- Closes the opening in a reception robot's lower back, over the main switch and charging socket. Staff open it by hand, without tools.
- Datum: the opening's centre, projected onto the rear face of the upright steel switch panel inside.
- Body shell: 3 mm wall, opening 84 mm wide and 46 mm high with 6 mm corners. Its outer surface is 42 mm behind the panel at the centre and 36 mm behind it at 35 mm to either side. It leans about 22° towards the panel at the top.
- Main switch: 19 mm, 17 mm to the robot's left of the datum. It must be usable with the hatch closed.
- Charging socket: 17 mm to the right. Its cord leaves downwards.
- Indoors; visible, so it matches the painted shell.
- 100 a year.

The hatch has to lie on a doubly curved shell, yet hold on to a flat panel some 36 mm further in. Powder-printed PA12 makes both in one piece, and 100 a year would not repay a mould. It is painted like the shell.

The cover is a 2 mm layer that follows the shell's surface, 96 × 58 mm, so it laps the opening by 6 mm all round.

Two 12 mm posts, 35 mm either side of the centre, run in to the steel panel and end 0.3 mm short of it. Each has a pocket 8.2 mm across and 2.7 mm deep for an 8 × 3 mm magnet, which stands 0.3 mm proud and so touches the steel itself.

A 22 mm hole lets a finger reach the switch; hooked behind the hole's edge, a finger also pulls the hatch off. An 11 mm wide notch in the lower edge rises 7 mm above the edge of the opening: it passes the cord, but is too narrow to give a hold to an adult fingertip, which is some 16 mm wide.

The model, in FreeCAD:

```python
"""Service hatch, in the robot's coordinates: x to its left, y to its back, z up from the floor. The brief's datum is at (0, 112, 322)."""

import math
import FreeCAD as App
import Part
from FreeCAD import Vector

SIDES = (1, -1)
BODY_ROWS = (
    (215, 251, 199, 200, 3.15, 1.65, 0, 0, 13), (290, 208, 174, 167, 3, 1.65, 0, 0, 8), (360, 170, 152, 138, 2.7, 1.7, 0, 0, 3),
    (430, 135, 129, 111, 2.45, 1.8, 0, 0, 1), (500, 108, 107, 90, 2.3, 1.95, 0, 0, 0), (580, 96, 92, 85, 2.25, 2.05, 0, 0, 0),
    (660, 105, 87, 92, 2.25, 2.1, 0, 0, 0), (740, 121, 87, 103, 2.3, 2.1, 0, 0, 0), (820, 134, 86, 111, 2.35, 2.2, 0, 0, 0),
    (880, 133, 80, 106, 2.4, 2.2, 0, 0, 0), (930, 116, 73, 96, 2.4, 2.2, 0, 0, 0), (975, 110, 72, 92, 2.45, 2.3, 0, 0, 0),
    (1040, 128, 77, 95, 2.7, 2.6, 0, 0, 0), (1110, 151, 74, 98, 3.2, 3, 0, 0, 0), (1160, 162, 64, 95, 3.6, 3.2, 0, 0, 0),
    (1189, 168, 54, 84, 3.7, 3.2, 0, 0, 0), (1206, 165, 46, 73, 3.5, 3.1, 0, 0, 0), (1217, 148, 41, 63, 3.2, 3, 0, 0, 0),
    (1225, 114, 36, 52, 3, 2.8, 0, 0, 0), (1230, 62, 29, 38, 2.6, 2.6, 0, 0, 0))
FORM_DRAFT = 3.5
TRIM_WALL = 2
SEAM, BOND = 0.25, 0.15  # half the gap between the shell's front and back halves; the gap between shell and cover
HATCH_Z, HATCH_W, HATCH_H, HATCH_MAGNET_X = 322, 84, 46, 35
PANEL_Y = 112
SWITCH_X = 17


def faired(rows, count):
    """Rows at even steps on natural splines through the given ones."""
    steps = [math.hypot(b[0] - a[0], max(abs(b[i] - a[i]) for i in (1, 2, 3))) for a, b in zip(rows, rows[1:])]
    rates = [[(v - u) / h for u, v in zip(a, b)] for a, b, h in zip(rows, rows[1:], steps)]
    slopes = [*rates, rates[-1]]
    for _ in range(30):
        for k in range(len(rows)):
            spans = [(j, other) for j, other in ((k - 1, k - 1), (k, k + 1)) if 0 <= j < len(steps)]
            slopes[k] = [sum((3 * rates[j][i] - slopes[o][i]) / steps[j] for j, o in spans) / sum(2 / steps[j] for j, _ in spans) for i in range(len(rows[0]))]
    run, out = [sum(steps[:k]) for k in range(len(rows))], []
    for s in (run[-1] * i / (count - 1) for i in range(count)):
        k = min(sum(r <= s for r in run), len(steps)) - 1
        t, h = (s - run[k]) / steps[k], steps[k]
        out.append([(1 + 2 * t) * (1 - t) ** 2 * a + t * (1 - t) ** 2 * h * p + t * t * (3 - 2 * t) * b + t * t * (t - 1) * h * q
                    for a, b, p, q in zip(rows[k], rows[k + 1], slopes[k], slopes[k + 1])])
    return out


def ring(row, around, draft):
    """Points round one section, beginning in the middle of the back. Front and back lean in from the side seams by draft."""
    z, half, front, back, full_front, full_back, x, y, hollow = row
    points = []
    for turn in (2 * math.pi * k / around for k in range(around)):
        u, v = -math.sin(turn), math.cos(turn)
        full = full_back if v > 0 else full_front
        r = (abs(u) ** full + abs(v) ** full) ** (-1 / full)
        dip = hollow * math.exp(-(half * r * u / 75) ** 4) * (v < 0)
        deep = (back if v > 0 else front) * r * v
        points.append(Vector(x + (half - abs(deep) * math.tan(math.radians(draft))) * r * u, y + deep + dip, z))
    return points


def meridians(rows, inset):
    """Lines from the bottom to the top of a skin, moved inward square to it by inset."""
    around = 48
    rings = [ring(row, around, FORM_DRAFT) for row in faired(rows, 20 * len(rows))]
    lines = []
    for i in range(around):
        line = []
        for k, r in enumerate(rings):
            outward = (r[(i + 1) % around] - r[i - 1]).cross(rings[min(k + 1, len(rings) - 1)][i] - rings[max(k - 1, 0)][i])
            outward.normalize()
            line.append(r[i] - outward * inset)
        lines.append(line)
    return lines


def contour(lines, z):
    """The closed outline of a skin at the height z."""
    points = []
    for line in lines:
        k = min(max(sum(p.z <= z for p in line), 1), len(line) - 1)
        a, b = line[k - 1], line[k]
        points.append(a + (b - a) * ((z - a.z) / (b.z - a.z)))
    # front and back meet at the side seams
    q = len(points) // 4
    points[q], points[3 * q] = (Vector(points[i].x, 0, z) for i in (q, 3 * q))
    edges = []
    for run in (points[q:3 * q + 1], points[3 * q:] + points[:q + 1]):
        curve = Part.BSplineCurve()
        curve.interpolate(Points=run, Parameters=[float(i) for i in range(len(run))])
        edges.append(curve.toShape())
    return Part.Wire(edges)


def skin(rows, inset, low, high, count):
    """The smooth solid inside a skin, from low to high, less a wall of inset."""
    lines = meridians(rows, inset)
    heights = [sum(p.z for p in level) / len(lines) for level in zip(*lines)]
    heights = [low, *(z for z in heights if low + 0.1 < z < high - 0.1), high]
    picks = [divmod(i * (len(heights) - 1) / (count - 1), 1) for i in range(count - 1)]
    levels = [heights[int(k)] * (1 - t) + heights[int(k) + 1] * t for k, t in picks] + [high]
    return Part.makeLoft([contour(lines, z) for z in levels], True, False, False, 8)


def rod(at, way, d, length):
    return Part.makeCylinder(d / 2, length, at, way)


def overlay(outline, low, high, wall=TRIM_WALL):
    """A layer that lies on the body, within an outline in x and z."""
    layer = outline.common(skin(BODY_ROWS, -wall - BOND, low - 6, high + 6, 12))
    return layer.cut(skin(BODY_ROWS, -BOND, low - 9, high + 9, 12))


back = Vector(0, 1, 0)
low, high = HATCH_Z - HATCH_H / 2 - 6, HATCH_Z + HATCH_H / 2 + 6
outline = Part.makeBox(HATCH_W + 12, 250, HATCH_H + 12, Vector(-HATCH_W / 2 - 6, SEAM, low))
outline = outline.makeFillet(10, [e for e in outline.Edges if e.BoundBox.YLength > 1])

# for the charger's cord
left, right = -SWITCH_X - 5.5, -SWITCH_X + 5.5
a, b = Vector(left, SEAM, low + 7.5), Vector(right, SEAM, low + 7.5)
c, d = Vector(right, SEAM, low - 7.5), Vector(left, SEAM, low - 7.5)
slot = Part.Wire([
    Part.Arc(a, Vector(-SWITCH_X, SEAM, low + 13), b).toShape(),
    Part.LineSegment(b, c).toShape(),
    Part.Arc(c, Vector(-SWITCH_X, SEAM, low - 13), d).toShape(),
    Part.LineSegment(d, a).toShape()])
outline = outline.cut(Part.Face(slot).extrude(back * 250))

# a finger reaches the main switch through this, and pulls the hatch off by it
outline = outline.cut(rod(Vector(SWITCH_X, SEAM, HATCH_Z), back, 22, 250))

seats = [Vector(s * HATCH_MAGNET_X, PANEL_Y + 0.3, HATCH_Z) for s in SIDES]
body = skin(BODY_ROWS, -1, HATCH_Z - 20, HATCH_Z + 20, 6)
hatch = overlay(outline, low, high)
for at in seats:
    hatch = hatch.fuse(rod(at, back, 12, 80).common(body))
for at in seats:
    hatch = hatch.cut(rod(at, back, 8.2, 2.7))

result = hatch
Part.show(result)
```
